The lower body of an oil diffusion pump holds the boiler and, above it, a cooled condensing wall. Heights are from the pump's underside; angles run anticlockwise from the backing arm, seen from above.

- Boiler floor: 72.9 mm disc, fitted from below, top edge at 25.
- Cone: begins at 175, 76.1 mm outside, 72.9 inside.
- Jet stack: lowered from above; its 69 mm foot needs a 0.3 to 0.8 mm gap all round.
- Backing arm: 18.9 mm spigot at 131, 0°.
- Filler's cross tube: 8 mm nose at 29.5, 61.5°.
- Heater: 64 mm disc at 14 to 22; two 4 mm ends, 20 apart, leave at 16.5, 0°.
- Outside: water coil from 141 up; shield skirt of 76.35 bore at 67.5; stays at 55, at 0°, 150° and 210°.

Hot oil reaches 78; the coil is some 150 °C cooler. Vacuum inside, 1 bar outside. The body passes through a brazing furnace. 400 a year.

The foot gap decides the tube. Stock of 76.1 × 3 mm has a 70.1 mm bore, which leaves (70.1 − 69) / 2 = 0.55 mm a side without boring the full length. It is 304L, since it is welded and then cools slowly in the furnace.

The top 4 mm of the bore opens to 73.1 mm. That leads the stack in and brings the wall down to 1.5 mm, close to the cone's edge for the butt weld. Even there 1 bar gives only 0.1 × 38 / 1.5 = 2.5 MPa.

From below, a 73 mm socket ends at height 25. Its ledge stops the floor, which is then welded. The tube runs on down to 6 mm and shrouds the heater. A notch 25 wide and 13 high lets the heater's ends out with 0.5 mm each side, so they also keep it from turning.

The ports are 19 and 8.25 mm. The price of the thick wall is heat led to the coil: 16 × 689 × 10⁻⁶ × 150 / 0.063 = 26 W.

The model, in FreeCAD:

```python
"""Lower tube. Its mouth continues the cone's inside, to lead the jet stack in.
Bearings here run from +X, which puts the backing arm at -90: add 90 for the brief's angles."""

import FreeCAD as App
import Part
from FreeCAD import Vector
from math import cos, radians, sin

WELD_PLAY = 0.25  # across welded fits in raw tube, sheet and drilled holes
WALL = 1.5
BULGE_R = 63.5
CONE_Z = 175
TUBE_D, TUBE_WALL, TUBE_LEAD_IN = 76.1, 3, 4  # stock tube, its wall
TUBE_R, TUBE_BORE = TUBE_D / 2, TUBE_D - 2 * TUBE_WALL
TUBE_Z, LEAD_NOTCH_W, LEAD_NOTCH_H = 6, 25, 13  # the tube's end shrouds the heater
FLOOR_D = 73
GUTTER_Z = 25
ARM_Z = 131
ARM_SOCKET = 19
FILL_BEARING = -28.5
CROSS_Z = 29.5
CROSS_NOSE = 8


def polar(r, bearing, z=0):
    return Vector(r * cos(radians(bearing)), r * sin(radians(bearing)), z)


def side_hole(d, z, bearing):
    """A cutter that runs outward from the Z axis."""
    return Part.makeCylinder(d / 2, BULGE_R, Vector(0, 0, z), polar(1, bearing))


bore, socket = TUBE_BORE / 2, FLOOR_D / 2
lead_in_z = CONE_Z - TUBE_LEAD_IN

part = Part.makeCylinder(TUBE_R, CONE_Z - TUBE_Z, Vector(0, 0, TUBE_Z))
part = part.cut(Part.makeCylinder(bore, lead_in_z - TUBE_Z, Vector(0, 0, TUBE_Z)))
part = part.cut(Part.makeCone(bore, TUBE_R - WALL, TUBE_LEAD_IN, Vector(0, 0, lead_in_z)))
part = part.cut(Part.makeCylinder(socket, GUTTER_Z - TUBE_Z, Vector(0, 0, TUBE_Z)))

part = part.cut(side_hole(ARM_SOCKET, ARM_Z, -90))
part = part.cut(side_hole(CROSS_NOSE + WELD_PLAY, CROSS_Z, FILL_BEARING))
part = part.cut(Part.makeBox(LEAD_NOTCH_W, TUBE_R, LEAD_NOTCH_H, Vector(-LEAD_NOTCH_W / 2, -1.5 * TUBE_R, TUBE_Z)))

result = part
Part.show(result)
```
